- Lower half of the housing round a toy car's axle; two a car, 400,000 a year.
- Datum: middle of the axle; x along it, y to the nose, z up. The upper half meets it at z 0, with a rebate that starts 0.95 mm inside the outer skin and is 1.3 high, and screw posts at (±12, 19) and (±19, -15.6) ending at z 1.3.
- Two gearboxes: plates at x ±29 to ±31 with tabs 10 mm wide, down to z -19.2; bearing noses 8 mm across leave through the ends on the axle.
- One motor lies with its back at x -4, centred on y -0.6, z -7.3, with a 10 mm boss; it must hold in a crash.
- Lamp windows in both ends: y -13 to -5.7, z ±5.5.
- A neck flange, 2.5 mm thick, stands at y -21.7 to -19.2, its foot at z -3.9. The neck itself, 20 mm across, leaves toward -y through the upper half's wall, as low as z 0.5, so the tongue must leave a gap there.
- Wheels begin at x ±55.4 at their hubs and ±56.3 at their rims; floor at z -41.
- 27.5 N on each wheel at x ±71.5, up or down.

Everything on the axle is split at z 0, so the noses and windows are half holes that a straight-opening mould can form. The shell is moulded in ABS with 2 mm walls, 109 mm long, which leaves 0.9 mm to each wheel's hub. Its round middle reaches 26.5 mm down and clears the floor by 14.5.

The wheel load levers each gearbox about its nose, so ribbed sockets hold the plates' tabs as the second support. A forked stop, backed by a gusset, stands 0.15 mm behind the motor and reaches round its boss. Narrow ledges carry the neck flange's foot.

A tongue 1.2 mm high fits the upper half's rebate and keeps grit from a straight path. At both noses it is cut straight up, 8.4 mm wide, which leaves 0.15 mm on each side of a nose 8.1 mm across. A tongue that followed the round of each nose's hole above z 0 would narrow the opening from 8.2 to 7.84 mm: it would catch in the mould by 0.18 mm a side, and the nose couldn't drop in freely. Four screws enter from below through wells, with 2 mm of floor and 2.9 mm holes under each post. Steps inside the walls are rounded, since sharp ones would start cracks.

CAD program (CadQuery, mm):

```python
"""Lower pod shell."""

import math
import cadquery as cq


def tan(degrees):
    return math.tan(math.radians(degrees))


def polar(radius, degrees):
    return radius * math.cos(math.radians(degrees)), radius * math.sin(math.radians(degrees))


WHEELBASE = 228
WHEEL_R = 41
SEAM_Z = 44  # the body's seam above the floor; the body's pieces are measured from it
NECK_Y, NECK_Z = 73, 2  # centre of a neck collar's ball
NECK_TILT = 20
WALL, THIN, DRAFT, FIT = 2, 1.5, 1, 0.1
LIP_H, LIP_IN = 1.2, 0.95  # the lower shells' tongue stands in a rebate of the upper ones
SCREW_CLEAR = 2.9
SCREW_WELL = 5.6
MODULE, MOTOR_TEETH, FIRST_TEETH, PINION_TEETH, WHEEL_TEETH = 0.5, 9, 32, 10, 34
MESH_PLAY = 0.05
STAGE = MODULE * (PINION_TEETH + WHEEL_TEETH) / 2 + MESH_PLAY
FIRST_AT = polar(STAGE, 30)
MOTOR_BEARING = 170
MOTOR_AT = tuple(a + b for a, b in zip(FIRST_AT, polar(MODULE * (MOTOR_TEETH + FIRST_TEETH) / 2 + MESH_PLAY, MOTOR_BEARING)))
MOTOR_L = 25
PLATE_T = 2
PLATE_HALF = 16.6
TAB_HALF = 5
NOSE_R = 4
BACKSTOP_HALF, BACKSTOP_T, BACKSTOP_R, BACKSTOP_REACH, BACKSTOP_GUSSET = 6.3, 1.4, 5.1, 3, 9  # the forked stop behind each motor
GEARBOX_X = 29  # in a pod
POD_END, POD_END_R = 54.5, 17.5
POD_FACETS = [(21, 22.5, 21, 20.5), (24, 26, 23, 24), (42.5, 24, 21, 22.5), (44.5, 20.3, 19.6, 19.6), (49, 19, 18.8, 18.6), (51, 15.5, 15.5, 15.5)]  # x, nose, tail, height
FACET_WAYS = (2, 34, 64, 90, 118, 148, 178)  # the way each facet faces, from the nose over the top to the tail
BULGE_Y, BULGE_R, BULGE_END_R, BULGE_HALF = 4, 26.5, 21.5, 26
HUMP_ROWS = [(-24, 15.5, 24, 13), (-18, 16, 27.5, 16), (-10, 15, 30, 18), (-4, 12.5, 30.3, 18), (0, 8, 29.8, 16)]  # y, half width, height, depth
HUMP_FULL = 3
POD_SCREWS, POD_JOINT_Z = [(x, y) for s in (1, -1) for x, y in ((s * 12, 19), (s * 19, -15.6))], LIP_H + FIT
LAMP_WINDOW, WINDOW_DRAFT = (-13, -5.7, 5.5), 3  # y from, y to, half height
JOURNAL_NECK_R = 10
SEAT_DRAFT = 0.6
KEY_EDGE, KEY_T = [(11.3, -3.5), (13, 4), (13.4, 10), (13.2, 15)], 2.5  # the flange that keys the journal into the pod's hump
KEY_LEDGES = (7.5, 11)
KEY_Y = HUMP_ROWS[0][0] + WALL + 0.3


def outline(points):
    return cq.Face.makeFromWires(cq.Wire.makePolygon([cq.Vector(*p) for p in points], close=True))


def faceted(rings):
    """A solid with flat faces through rings of corners."""
    sides = [(a[k - 1], a[k], b[k], b[k - 1]) for a, b in zip(rings, rings[1:]) for k in range(len(a))]
    return cq.Solid.makeSolid(cq.Shell.makeShell([outline(corners) for corners in (rings[0], *sides, rings[-1])])).fix()


def block(x0, x1, y0, y1, tip, root, draft=DRAFT):
    """A rib, pad or pocket of these sizes at z = tip, growing by the draft toward z = root."""
    by = tan(draft) * abs(root - tip)
    return faceted([[(x0 - g, y0 - g, z), (x1 + g, y0 - g, z), (x1 + g, y1 + g, z), (x0 - g, y1 + g, z)]
                    for g, z in ((0, tip), (by, root))])


def peg(at, d, tip, root, draft=DRAFT):
    """A boss or hole of diameter d at z = tip, growing by the draft toward z = root."""
    start, way, high = cq.Vector(*at, tip), cq.Vector(0, 0, root - tip), abs(root - tip)
    if draft:
        return cq.Solid.makeCone(d / 2, d / 2 + high * tan(draft), high, start, way)
    return cq.Solid.makeCylinder(d / 2, high, start, way)


def rod(start, way, d, length):
    return cq.Solid.makeCylinder(d / 2, length, cq.Vector(*start), cq.Vector(*way))


def mirrored(shapes):
    return [*shapes, *(s.mirror("YZ") for s in shapes)]


def group(shapes):
    return cq.Workplane().newObject(shapes)


def seam_prism(half, reach):
    """The flat face by which a half shell lies on z = 0, extruded upward."""
    flat = [f for f in half.faces().vals() if abs(f.Center().z) < 1e-4 and f.BoundingBox().zlen < 1e-3]
    return cq.Solid.extrudeLinear(max(flat, key=lambda f: f.Area()), cq.Vector(0, 0, reach))


def past_seam(half, reach):
    """A half solid, carried straight on across the seam."""
    return half.union(seam_prism(half, reach))


def last_at(values, limit):
    """The index of the last of the rising values that is not above the limit."""
    return sum(v <= limit for v in values) - 1


def arch(y, half, crown, full):
    """A closed section across y: a foot of 2 x half on the seam, and a superelliptic arch up or down to z = crown that leans in by its draft."""
    lean, turns = tan(2 * DRAFT) * abs(crown), [k * math.pi / 400 for k in range(401)]
    rise = [math.sin(t) ** (2 / full) if 0 < k < 400 else 0 for k, t in enumerate(turns)]
    fine = [cq.Vector((half - lean * r) * math.copysign(abs(math.cos(t)) ** (2 / full), math.cos(t)), y, crown * r) for t, r in zip(turns, rise)]
    run = [0]
    for a, b in zip(fine, fine[1:]):
        run.append(run[-1] + (b - a).Length)
    spots = [(last_at(run, s), s) for s in (run[-1] * k / 12 for k in range(1, 12))]
    points = [fine[0], *(fine[i] + (fine[i + 1] - fine[i]) * ((s - run[i]) / (run[i + 1] - run[i])) for i, s in spots), fine[-1]]
    ways = [cq.Vector(-lean, 0, way * crown).normalized() * (run[-1] / 12) for way in (1, -1)]
    curve = cq.Edge.makeSpline(points, tangents=ways, parameters=[float(k) for k in range(13)], scale=False)
    return cq.Wire.assembleEdges([curve, cq.Edge.makeLine(fine[-1], fine[0])])


def row_at(rows, y, inset=0.0):
    """Half width, height and depth at y, on smooth curves through the rows and inset under them."""
    rates = [[(v - u) / (b[0] - a[0]) for u, v in zip(a, b)] for a, b in zip(rows, rows[1:])]
    slopes = [rates[0], *([2 * p * q / (p + q) if p * q > 0 else 0 for p, q in zip(a, b)] for a, b in zip(rates, rates[1:])), rates[-1]]
    k = min(max(last_at([r[0] for r in rows], y), 0), len(rows) - 2)
    h = rows[k + 1][0] - rows[k][0]
    t = (y - rows[k][0]) / h
    return [(1 + 2 * t) * (1 - t) ** 2 * a + t * (1 - t) ** 2 * h * p + t * t * (3 - 2 * t) * b + t * t * (t - 1) * h * q
            - inset * math.hypot(1, 6 * t * (1 - t) * (b - a) / h + (1 - t) * (1 - 3 * t) * p + t * (3 * t - 2) * q)
            for a, b, p, q in zip(rows[k], rows[k + 1], slopes[k], slopes[k + 1])][1:]


def hull(rows, full, inset, count):
    """The lower half of a smooth solid along y, inset under its skin, with drafted ends."""
    start, end = rows[0][0], rows[-1][0]
    stations = [start - 0.5 + (end - start + 1) * k / (count - 1) for k in range(count)]
    sizes = [row_at(rows, y, inset) for y in stations]
    lofted = cq.Solid.makeLoft([arch(y, half, -depth, full) for y, (half, _, depth) in zip(stations, sizes)])
    return cq.Workplane(obj=lofted).intersect(block(-100, 100, start + inset, end - inset, 1, -60, -DRAFT)).val()


def plate_socket(x):
    """Four ribs round a gear plate's tab, below the axle at x."""
    a, b = PLATE_T / 2 + FIT / 2, TAB_HALF + FIT
    tip, root = -(PLATE_HALF + FIT / 2), -36
    return (
        cq.Workplane(obj=block(x - a - THIN, x + a + THIN, -b - THIN, b + THIN, tip, root, SEAT_DRAFT))
        .cut(block(x - a, x + a, -b, b, tip, root, -SEAT_DRAFT))
        .cut(block(x - a + FIT, x + a - FIT, -b + FIT, b - FIT, tip - 0.6, tip, 45))
        .val()
    )


def motor_stop():
    """A fork round the motor's rear bearing, with a gusset behind it. The origin is the middle of the motor's back, which faces -y; the shell is at +z."""
    root, face = 30, -FIT - 0.05
    fork = block(-BACKSTOP_HALF, BACKSTOP_HALF, face - BACKSTOP_T, face, BACKSTOP_REACH, root, SEAT_DRAFT)
    gusset = faceted([[(s * (0.6 + (z - BACKSTOP_R) * tan(SEAT_DRAFT)), y, z) for s, y in ((-1, -1), (1, -1), (1, -back), (-1, -back))]
                      for z, back in ((BACKSTOP_R + 0.4, 2), (BACKSTOP_R + 12, BACKSTOP_GUSSET), (root, BACKSTOP_GUSSET + 0.5))])
    return cq.Workplane(obj=fork).cut(rod((0, 1, 0), (0, -1, 0), 2 * BACKSTOP_R, 4)).union(gusset)


def facet_rows(inset):
    rows = [(x + 0.5 * inset * (1 if k < 2 else -1), *sizes) for k, (x, *sizes) in enumerate(POD_FACETS)]
    return [(-r[0], *r[1:]) for r in rows[::-1]] + rows


def facet_reach(way, nose, tail, high):
    """How far the facet that faces that way lies from the axle."""
    return (nose if way < 90 else tail) * polar(1, way)[0] ** 2 + high * polar(1, way)[1] ** 2


def facet_ring(x, nose, tail, high, inset):
    """The corners of a half section whose facets face fixed ways."""
    lines = [(polar(1, way), facet_reach(way, nose, tail, high) - inset) for way in FACET_WAYS]
    lines = [((0, 1), 0), *lines, ((0, 1), 0)]
    return [(x, (p * d - q * b) / (a * d - b * c), -(a * q - c * p) / (a * d - b * c)) for ((a, b), p), ((c, d), q) in zip(lines, lines[1:])]


def facets(inset):
    """The faceted blocks at both ends, with their waist and steps."""
    return faceted([facet_ring(*row, inset) for row in facet_rows(inset)])


def rounded_facets(inset):
    """The same with their steps rounded, for the inside."""
    rows = facet_rows(inset)
    inner, outer = rows[len(POD_FACETS)][0], rows[-1][0]
    blocks = cq.Workplane(obj=block(-outer, outer, -40, 40, 0, -40, 0))
    for way in FACET_WAYS:
        steps = [(x, facet_reach(way, *sizes) - inset) for x, *sizes in rows]
        outside = outline([(x, y, -60) for x, y in [(-60, steps[0][1]), *steps, (60, steps[-1][1]), (60, 60), (-60, 60)]])
        outside = outside.fillet2D(WALL / 2, [v for v in outside.Vertices() if inner + 0.1 < abs(v.X) < outer - 0.1])
        blocks = blocks.cut(cq.Solid.extrudeLinear(outside, cq.Vector(0, 0, 120)).rotate((0, 0, 0), (1, 0, 0), -way))
    return blocks.val()


def bulge(inset):
    """The round middle of the pod."""
    end, mid = BULGE_Y + BULGE_END_R - inset, BULGE_Y + BULGE_R - inset
    back = BULGE_HALF + 2 - inset / 2
    return (
        cq.Workplane()
        .moveTo(-BULGE_HALF, end)
        .threePointArc((0, mid), (BULGE_HALF, end))
        .lineTo(back, BULGE_Y)
        .lineTo(-back, BULGE_Y)
        .close()
        .revolve(180, (1, BULGE_Y, 0), (0, BULGE_Y, 0))
        .val()
    )


def pod_skin(inset, blocks=facets):
    """The lower half of a pod as one solid, inset under its outside."""
    radius = POD_END_R - inset
    drum = (
        cq.Workplane()
        .moveTo(0, radius / 2)
        .rect(120, radius)
        .revolve(180, (1, 0, 0), (0, 0, 0))
        .intersect(block(inset - POD_END, POD_END - inset, -30, 30, 1, -30, -DRAFT))
    )
    return group([hull(HUMP_ROWS, HUMP_FULL, inset, 8), blocks(inset), bulge(inset)]).combine().union(drum)


def pod_room():
    """The inside of a half pod, rounded at its steps and where it meets the end walls and the neck's wall."""
    def at_wall(edge):
        at = edge.positionAt(0.5)
        return abs(at.z) > 10 and (abs(at.x) > POD_END - 1.5 * WALL or at.y < KEY_Y + 0.3)

    return pod_skin(WALL, rounded_facets).edges().filter(at_wall).fillet(WALL / 2)


def pod_fittings():
    """Sockets for both gear plates and the neck's key, and the stop behind the motor that lies in this half."""
    sockets = [plate_socket(s * (GEARBOX_X + PLATE_T / 2)) for s in (1, -1)]
    stop = (
        motor_stop()
        .rotate((0, 0, 0), (0, 0, 1), -90)
        .translate(cq.Vector(GEARBOX_X - MOTOR_L, *MOTOR_AT))
        .rotate((0, 0, 0), (0, 1, 0), 180)
        .val()
    )
    behind = KEY_Y + KEY_T + FIT + 0.2
    cheeks = mirrored([block(7.5, 17, behind, behind + 1.3, 0, -30, SEAT_DRAFT)])
    return [*sockets, stop, *cheeks]


def pod_openings():
    """The seats of the gearbox noses and the lamps' windows in both end walls."""
    y0, y1, high = LAMP_WINDOW
    return mirrored([rod((POD_END - 3, 0, 0), (1, 0, 0), 2 * NOSE_R + 2 * FIT, 4), block(POD_END - 3, POD_END + 1, y0, y1, -high, 2, WINDOW_DRAFT)])


def screw_wells(places, joint_z, floor_z):
    return [peg(at, SCREW_WELL, joint_z - WALL, floor_z, SEAT_DRAFT) for at in places]


key_y, key_z = polar(KEY_EDGE[-1][1], NECK_TILT - 90)  # the key's foot, from the neck's centre
key_y += NECK_Y - WHEELBASE / 2
key_z += NECK_Z - (WHEEL_R - SEAM_Z)
foot_z = key_z + (KEY_Y - key_y) * tan(NECK_TILT)

ledges = mirrored([block(x - 0.7, x + 0.7, KEY_Y - 2, KEY_Y + KEY_T + 1, foot_z - FIT / 2, -30, SEAT_DRAFT) for x in KEY_LEDGES])
wells = [peg(at, SCREW_WELL + 2.6, POD_JOINT_Z, -32, SEAT_DRAFT) for at in POD_SCREWS]
fittings = group([*pod_fittings(), *ledges, *wells]).combine().intersect(past_seam(pod_skin(WALL * 0.7), 10))
screw_holes = [peg(at, SCREW_CLEAR, POD_JOINT_Z - WALL, POD_JOINT_Z, 0) for at in POD_SCREWS]
nose_half = NOSE_R + 2 * FIT  # the tongue opens straight up at the noses, so that they drop in and the mould draws

result = (
    pod_skin(0)
    .union(seam_prism(pod_skin(LIP_IN + FIT), LIP_H))
    .cut(past_seam(pod_room(), 2 * LIP_H))
    .union(fittings)
    .cut(group([*screw_wells(POD_SCREWS, POD_JOINT_Z, -32), *screw_holes, *pod_openings()]))
    .cut(block(-JOURNAL_NECK_R, JOURNAL_NECK_R, -30, KEY_Y, 0, 5, 0))
    .cut(group(mirrored([block(POD_END - 3, POD_END + 1, -nose_half, nose_half, 0, 5)])))
)
```
